Each bread guard in a toaster is a row of eight upright wires, 1.6 mm thick and 20 mm apart, hinged at its foot. This rail ties them together 100 mm above the hinge and makes the guard swing by 4.3°. Take x = 0 at the inner face of the front wall; the rear wall's is at x = 143, and both are 0.61 mm thick. The wires stand from x = 1.5 to x = 141.5 and are welded to the rail. A cam plate from x = -6.5 to -5 pushes the rail sideways, and a spring hook at x = 148 pulls it with 0.2 N and must not slip off. The rail passes endwise through a slot 3.2 mm tall in each wall. It runs hot, beside glowing heaters. With four guards to a toaster, that makes 400,000 a year.

With only 0.2 N on it, the rail is sized by its joints. Stainless 304 wire of 1.6 mm matches the guard's wires, so each crossing heats evenly in resistance welding, and it stands the heat without a coating.

The rail is 159 mm long, 8 mm beyond the wall's inner face at each end. In front that carries it 1.5 mm past the cam plate, so it cannot drop off the edge. At the rear, a cold-formed head 2.8 mm across and 1 mm long stops the hook from sliding off. The head still goes through the 3.2 mm slot, so the wall can be fitted after the guard is welded.

The wire is straightened, cut and headed at one end only. The front end stays plain, since nothing hangs on it.

The model, in CadQuery:

```python
"""Cam rail. Its front end rides on the cam; the head at its rear end keeps the spring's hook on.

Drawn along z from its front end: z = 0 here is x = -8 in the toaster, and z = 159 is x = 151.
"""

import cadquery as cq

WIRE = 1.6
CHAMBER_L = 143
CAM_OUT = 8
RAIL_HEAD = (2.8, 1)


def headed(d, length, head_d, head_h):
    return (
        cq.Workplane("XY")
        .circle(d / 2)
        .extrude(length)
        .union(
            cq.Workplane("XY")
            .workplane(offset=length - head_h)
            .circle(head_d / 2)
            .extrude(head_h)
        )
    )


result = headed(WIRE, CHAMBER_L + 2 * CAM_OUT, *RAIL_HEAD)
```
